Each cuff strap of a worn robotic arm is anchored at one end on a flat of the plastic cuff. Design the piece that holds the strap's end down.

- Strap: soft toothed plastic, 22 mm wide and 2.4 mm thick, ending 9 mm beyond its fixing holes.
- Fixing: two M3 screws, 11 mm apart across the strap. Each passes a metal sleeve, 5 mm across and 2 mm high, that stands on the cuff inside a hole in the strap.
- Pull: 120 N along the strap.
- The strap must not creep loose, and must not be cut where it leaves the anchor.
- It sits beside the wearer's arm, so nothing may catch on clothing.
- Three per arm, 15 a year.

A flat plate over the strap is enough, because the sleeves already set the squeeze. They are 2 mm high and the strap 2.4, so the screws tighten metal to metal and the strap stays pressed by 0.4 mm. The sleeves take the pull: 120 / (2 × 5 × 2) = 6 MPa on the strap's holes.

The plate is as wide as the strap, 22 mm, so it grips the full width and overhangs nowhere. Along the strap it is 16 mm, which ends 1 mm inside the strap's end. Two 3.4 mm holes pass the screws.

In 3 mm of 6061-T6 it stays flat. Even if the whole 120 N pried at its edge, 8 mm from the screws, the section through the holes would see about 42 MPa.

It is laser-cut with 2 mm corners, then tumbled, so that no sharp edge works on the strap or on a sleeve.

The model, in CadQuery:

```python
"""Strap clamp."""

import cadquery as cq

CLEAR = {2.5: 2.9, 3: 3.4, 4: 4.5, 5: 5.5}
BAND_W = 22
CLAMP_L = 16
CLAMP_T = 3
BAND_SCREWS = [(0, -5.5), (0, 5.5)]

result = (
    cq.Workplane("XY")
    .box(CLAMP_L, BAND_W, CLAMP_T, centered=(True, True, False))
    .edges("|Z")
    .fillet(2)
    .faces(">Z")
    .workplane(origin=(0, 0, CLAMP_T))
    .pushPoints(BAND_SCREWS)
    .hole(CLEAR[3])
)
```
